One half of the soft skin over a robot's shoulder joint, on the side away from the joint's bracket arm.

- Datum: the shoulder's centre. x runs down the arm, y inward to the trunk, z toward this half.
- Bracket flange: round, Ø46, from 40.5 to 46 mm inward of the datum, on an axis square to the trunk cover. In the resting pose this axis leans 7 degrees from y toward −x, so the flange's face is centred at x = −5.6.
- Yoke flange: round, Ø46, on the x axis, from x = 40 to 46.
- The roll drive inside is Ø70 about z and reaches z = 28.
- Trunk cover: a flat face at y = 46.4, tilted 7 degrees to the arm in the resting pose.
- Sleeve below: begins at x = 84.6, 92 mm wide and 49 deep from the middle.
- The other half meets this one at z = 0.
- The arm spreads from −10 to 140 degrees. The skin must follow without opening a gap, and come off by hand.
- 24,000 a year, indoors.

The skin bridges a joint that spreads 150 degrees, so it has to stretch and fold. I use 4 mm foam pressed behind a knit face.

The inboard side is a flat hem, cut at the trunk cover's 7 degree tilt and 0.6 mm away from it, so the two lie parallel at rest. A half-round opening of 22.8 mm radius closes on the bracket's 23 mm flange with a light squeeze. Hook-and-loop holds it there.

The second hold is a rib inside the wall, which reaches in to the rim of the yoke's flange and is held there by hook-and-loop too. For draft it narrows from 4.4 mm thick and 19.4 wide at the wall to 3.4 thick and 18.4 wide at its tip. One edge is thus tied to the bracket and the rib to the yoke, and the foam between them takes the movement.

The body bulges to 60 mm from the middle, well clear of the drive's end, so there is slack to fold. Its lower edge narrows to the sleeve's outline and stops 0.6 mm short of it.

CAD program (CadQuery, mm):

```python
"""Shoulder knit B."""

import math
import cadquery as cq

SHOULDER_FACE = 46  # pitch and twist outputs
ARM_SPREAD = 7
DRAFT = 1.5
FOAM = 4
SOFT_GRIP = 0.2
SHOULDER_ROWS = [(-76, -100, -62, -14, 14, 2.2, 0), (-66, -125, -30, -36, 36, 2.2, 0), (-52, -140, 6, -48, 48, 2.3, 0), (-36, -150, 33, -56, 56, 2.6, 0), (-18, -150, 45, -60, 60, 3.4, 0),
                 (10, -145, 47, -60, 60, 3.8, 0), (40, -110, 47, -56, 56, 3.2, 0), (66, -66, 46, -51, 51, 2.5, 0), (84, -46.5, 46, -49, 49, 2.3, 0)]
ARMHOLE, SEAM = 46.4, 0.6  # the shoulder seam inboard of the arm's axis, and its gap
MEDIUM_EAR = 23


def section(x, y0, y1, z1, n, mid, slope):
    """The upper half outline across X at x: y0 to y1 wide at height mid, z1 high. n: 2 an ellipse, 3 full, 6 nearly square. It leans in from mid by slope, the draft."""
    y, half, high = (y0 + y1) / 2, (y1 - y0) / 2, z1 - mid
    lean = min(slope * abs(high), 0.6 * half)
    turns = [k * math.pi / 400 for k in range(401)]
    rise = [abs(math.sin(t)) ** (2 / n) if 0 < k < 400 else 0 for k, t in enumerate(turns)]
    fine = [cq.Vector(x, y + (half - lean * r) * math.copysign(abs(math.cos(t)) ** (2 / n), math.cos(t)), mid + high * r) for t, r in zip(turns, rise)]
    run = [0]
    for a, b in zip(fine, fine[1:]):
        run.append(run[-1] + (b - a).Length)
    points = [fine[0]]
    for k in range(1, 12):
        s = run[-1] * k / 12
        i = max(j for j, length in enumerate(run) if length <= s)
        points.append(fine[i] + (fine[i + 1] - fine[i]) * ((s - run[i]) / (run[i + 1] - run[i])))
    points.append(fine[-1])
    ways = [cq.Vector(0, -lean, way * high).normalized() * (run[-1] / 12) for way in (1, -1)]
    arch = cq.Edge.makeSpline(points, tangents=ways, parameters=list(range(13)), scale=False)
    base = cq.Edge.makeLine(cq.Vector(x, y0, mid), cq.Vector(x, y1, mid))
    return cq.Wire.assembleEdges([arch, base])


def even(rows):
    """Rows at even steps, on curves that pass through the given ones and never overshoot them: a loft through uneven sections bulges."""
    steps = [math.hypot(b[0] - a[0], max(abs(v - u) for u, v in zip(a[1:5], b[1:5]))) for a, b in zip(rows, rows[1:])]
    rates = [[(v - u) / h for u, v in zip(a, b)] for a, b, h in zip(rows, rows[1:], steps)]
    slopes = [rates[0], *([2 * p * q / (p + q) if p * q > 0 else 0 for p, q in zip(a, b)] for a, b in zip(rates, rates[1:])), rates[-1]]
    out, count = [], min(max(round(sum(steps) / 15), 20), 40)
    for i in range(count):
        s, k = i * sum(steps) / (count - 1), 0
        while k < len(steps) - 1 and s > steps[k]:
            s, k = s - steps[k], k + 1
        t, h = s / steps[k], steps[k]
        out.append([(1 + 2 * t) * (1 - t) ** 2 * a + t * (1 - t) ** 2 * h * p + t * t * (3 - 2 * t) * b + t * t * (t - 1) * h * q
                    for a, b, p, q in zip(rows[k], rows[k + 1], slopes[k], slopes[k + 1])])
    return out


def inset(rows, wall, past=1.0):
    """The rows of the room inside that wall, which runs past both open ends."""
    out = []
    for k, r in enumerate(rows):
        a, b = rows[max(k - 1, 0)], rows[min(k + 1, len(rows) - 1)]
        sides = [r[i] + wall * math.hypot(1, (b[i] - a[i]) / (b[0] - a[0])) * (1 if i % 2 else -1) for i in range(1, 5)]
        out.append((r[0], *sides, *r[5:]))
    out[0] = (out[0][0] - past, *out[0][1:])
    out[-1] = (out[-1][0] + past, *out[-1][1:])
    return out


def body(rows, wall=0.0, draft=DRAFT):
    """A smooth solid along X through rows (x, y0, y1, z0, z1, n, mid), of which it is the part above mid.
    With wall: the room inside, which reaches 1 past mid."""
    rows = even(inset(rows, wall) if wall else rows)
    wires = []
    for k, (x, y0, y1, _, z1, n, mid) in enumerate(rows):
        a, b = rows[max(k - 1, 0)], rows[min(k + 1, len(rows) - 1)]
        steep = min(math.hypot(1, max(abs(b[1] - a[1]), abs(b[2] - a[2])) / (b[0] - a[0])), 4)
        wires.append(section(x, y0, y1, z1, n, mid - bool(wall), math.tan(math.radians(draft)) * steep))
    return cq.Workplane(obj=cq.Solid.makeLoft(wires))


spread = math.radians(ARM_SPREAD)
inward = cq.Vector(math.sin(spread), math.cos(spread), 0)
SHOULDER_HEM = cq.Plane(origin=inward * (SEAM - ARMHOLE), xDir=(0, 0, 1), normal=inward)


def beyond(offset=0):
    return cq.Workplane(SHOULDER_HEM).workplane(offset=offset).rect(1200, 1200).extrude(600)


def shoulder_knit():
    """Its inboard hem is fastened round the shoulder bracket and its rib to the yoke: it stretches and folds as the arm spreads."""
    opening = cq.Workplane(SHOULDER_HEM).workplane(offset=-1).circle(MEDIUM_EAR - SOFT_GRIP).extrude(FOAM + 2)

    # the rib narrows downward, by a draft of 1 degree
    tip = MEDIUM_EAR - SOFT_GRIP
    height = 70 - tip
    narrow = height * math.tan(math.radians(1))
    low = cq.Sketch().rect(5 - 2 * narrow, 20 - 2 * narrow).vertices().fillet(1 - narrow).reset()
    high = cq.Sketch().rect(5, 20).vertices().fillet(1).reset()
    rib = (
        cq.Workplane("XY", origin=(SHOULDER_FACE - 3, 0, tip))
        .placeSketch(low, high.moved(cq.Location(cq.Vector(0, 0, height))))
        .loft()
    )

    room = body(SHOULDER_ROWS, FOAM).intersect(beyond(FOAM)).cut(rib)
    return body(SHOULDER_ROWS).intersect(beyond()).cut(room).cut(opening)


result = shoulder_knit().mirror("XZ")
```
